Outer wall of an indoor robot, 300 a year. Datum: floor below mid-axle; x rearward, y right, z up, mm.

It surrounds a frame reaching x −332 to 331, y ±231.3. Only two posts, 24 wide at y ±174, z 95 to 146, reach further back, to x 336.8; the wall lies against them and the M4 screws below go into them. Stay within x −390 to 345, y ±250. An 8 mm rod, centred at z 353, will line its top edge. Ahead of x −100 keep above z 187 for a scanner. Elsewhere cover down to about z 95.

Both sides: light opening, 22 high at z 162, x −72 to 260.

Rear openings (y, z):
- hatch 168 × 62 at 0, 303; M3 threads at y 0, ±90, z 266, 340
- stop cup Ø58 at 160, 296
- window 57 × 40 at 0, 186
- contact sleeves 88 × 12 at z 129, 107
- M16 probes ±15, 81
- M19 switch 75, 121
- M8 socket −75, 121
- M3 screw 0, 144
- M4 screws ±174, 102 and 139

Expect trolley knocks.

Trolleys will hit this wall, and 300 a year do not pay for a large tool. I cut it as one strip of 1.2 mm DC01, about 2.2 m long, with every opening lasered in the flat. Then it is rolled to shape and closed by a single weld.

The outline is 470 mm wide with 40 mm corner radii. The front is bowed on a 1,300 mm radius and slopes inward by 5 degrees, down toward the scanner's gap. Between bow and corners 16 mm stay straight, where the rolls let go.

The seam lies in the flat rear at y −188, outside all the openings, so it can be dressed smooth.

The lower edge runs at z 95. The two probes sit at z 81, so a 200 mm wide apron drops to z 65 in the middle of the rear.

Two narrow curved webs divide each light opening, so the long slot does not leave the side limp. Holes for the threaded fittings are 0.3 mm over their barrels.

The model, in CadQuery:

```python
"""Shell skin."""

import cadquery as cq
from math import asin, atan, cos, hypot, sin

SIDES = (-1, 1)  # left, right
WIDTH, NOSE_X, FRONT_X, REAR_X = 470, -360, -350, 338
SKIRT_Z, DECK_Z = 95, 357
CORNER_R, BOW_R, FRONT_LEAN = 40, 1300, 5
BOW_LAND = 16  # straight between the bow and each corner, where the rolls let go
SLOT_X = -100
SLOT_HIGH = 187
SKIN_T, SEAM_Y, SEAM_GAP = 1.2, -188, 0.2  # the seam is welded and dressed
RIM_D = 8
RIM_Z = DECK_Z - RIM_D / 2
LIGHT_Z, LIGHT_H, LIGHT_STARTS, LIGHT_END, LIGHT_WEB = 162, 22, (-72, -31, 8), 263, 5
APRON_W, APRON_Z = 200, 65
HATCH_Z = 303
HATCH_OPENING = (168, 62)
HATCH_SCREWS = [(y, HATCH_Z + z) for z in (-37, 37) for y in (-90, 0, 90)]
CUP_AT = (160, 296)
CUP_D = 58
DOCK_WINDOW_Z, DOCK_WINDOW = 186, (57, 40)
CONTACT_ZS = (129, 107)
CONTACT_L = 84
CONTACT_W = 8
COLLAR_WALL = 2
CARRIER_SCREW = (0, 144)
PROBES, POWER_AT, SOCKET_AT = [(-15, 81), (15, 81)], (75, 121), (-75, 121)
POST_Y, POST_ZS = 174, (102, 139)
POWER_D = 19
PROBE_D = 16
SOCKET_D = 8
CLINCH = {3: (4.2, 6.3, 1.5), 4: (5.4, 7.9, 2), 5: (6.4, 8.7, 2)}  # hole, body, height

BOW_ANGLE = asin((WIDTH / 2 - CORNER_R) / hypot(BOW_R - CORNER_R, BOW_LAND)) - atan(BOW_LAND / (BOW_R - CORNER_R))


def plan_line(inset, rear):
    """The body's outline from above, with a bowed front and a square rear."""
    r, half, out = CORNER_R - inset, WIDTH / 2 - inset, cq.Vector(-cos(BOW_ANGLE), sin(BOW_ANGLE))
    bow = cq.Vector(FRONT_X + BOW_R, 0) + out * (BOW_R - inset)
    land = bow + cq.Vector(out.y, -out.x) * BOW_LAND
    side_x = land.x - out.x * r
    return (
        cq.Workplane("XY")
        .moveTo(bow.x, -bow.y)
        .threePointArc((FRONT_X + inset, 0), (bow.x, bow.y))
        .lineTo(land.x, land.y)
        .tangentArcPoint((side_x, half), relative=False)
        .lineTo(rear, half)
        .lineTo(rear, -half)
        .lineTo(side_x, -half)
        .tangentArcPoint((land.x, -land.y), relative=False)
        .close()
    )


def hull(inset):
    """The body's outer shape, less inset: upright sides and rear, and a bowed front that leans in toward the slot."""
    front = (
        plan_line(inset, 2 * REAR_X)
        .extrude(DECK_Z, both=True)
        .rotate((FRONT_X, 0, 0), (FRONT_X, 1, 0), -FRONT_LEAN)
        .translate((0, 0, RIM_Z))
    )
    x0, x1 = 2 * FRONT_X, REAR_X - inset
    upright = (
        cq.Workplane("XY", origin=(0, 0, APRON_Z))
        .moveTo((x0 + x1) / 2, 0)
        .rect(x1 - x0, WIDTH - 2 * inset)
        .extrude(RIM_Z - APRON_Z)
        .edges("|Z and >X")
        .fillet(CORNER_R - inset)
    )
    return front.intersect(upright)


skin = hull(0).cut(hull(SKIN_T))

# scanner slot and skirt line
skin = skin.cut(
    cq.Workplane("XZ")
    .polyline([
        (NOSE_X, 0),
        (REAR_X - CORNER_R, 0),
        (REAR_X - CORNER_R, SKIRT_Z),
        (SLOT_X, SKIRT_Z),
        (SLOT_X, SLOT_HIGH),
        (NOSE_X, SLOT_HIGH),
    ])
    .close()
    .extrude(WIDTH, both=True)
)

# side light: each part round in front and hollow behind
for start, end in zip(LIGHT_STARTS, [x - LIGHT_WEB + LIGHT_H / 3 for x in LIGHT_STARTS[1:]] + [LIGHT_END]):
    hollow = (
        cq.Workplane("XZ")
        .moveTo(end - LIGHT_H / 3 + 0.75 * LIGHT_H, LIGHT_Z)
        .circle(0.75 * LIGHT_H)
        .extrude(WIDTH, both=True)
    )
    light = (
        cq.Workplane("XZ")
        .moveTo((start + end + LIGHT_H) / 2, LIGHT_Z)
        .rect(end + LIGHT_H - start, LIGHT_H)
        .extrude(WIDTH, both=True)
        .edges("|Y")
        .fillet(LIGHT_H / 2 - 1)
        .cut(hollow)
    )
    skin = skin.cut(light)


def rear():
    return cq.Workplane("YZ", origin=(REAR_X, 0, 0))


# beside the apron
skin = skin.cut(
    rear()
    .pushPoints([(s * (APRON_W / 2 + WIDTH) / 2, SKIRT_Z / 2) for s in SIDES])
    .rect(WIDTH - APRON_W / 2, SKIRT_Z)
    .extrude(-CORNER_R)
)

hatch = rear().moveTo(0, HATCH_Z).rect(*HATCH_OPENING).extrude(-2 * SKIN_T).edges("|X").fillet(3)
dock_window = (
    rear()
    .moveTo(0, DOCK_WINDOW_Z)
    .rect(DOCK_WINDOW[0] + 0.6, DOCK_WINDOW[1] + 0.6)
    .extrude(-2 * SKIN_T)
    .edges("|X")
    .fillet(1.3)
)
seam = rear().moveTo(SEAM_Y + SEAM_GAP / 2, DECK_Z / 2).rect(SEAM_GAP, DECK_Z).extrude(-2 * SKIN_T)
openings = (
    rear()
    .pushPoints([(0, z) for z in CONTACT_ZS])
    .slot2D(CONTACT_L + 2 * COLLAR_WALL + 0.6, CONTACT_W + 2 * COLLAR_WALL + 0.6)
    .pushPoints(HATCH_SCREWS)
    .circle(CLINCH[3][0] / 2)
    .pushPoints([CUP_AT])
    .circle(CUP_D / 2)
    .pushPoints(PROBES)
    .circle((PROBE_D + 0.3) / 2)
    .pushPoints([POWER_AT])
    .circle((POWER_D + 0.3) / 2)
    .pushPoints([SOCKET_AT])
    .circle((SOCKET_D + 0.3) / 2)
    .pushPoints([CARRIER_SCREW])
    .circle(3.4 / 2)
    .pushPoints([(s * POST_Y, z) for s in SIDES for z in POST_ZS])
    .circle(5 / 2)
    .extrude(-2 * SKIN_T)
)

result = skin.cut(hatch).cut(dock_window).cut(openings).cut(seam)
```
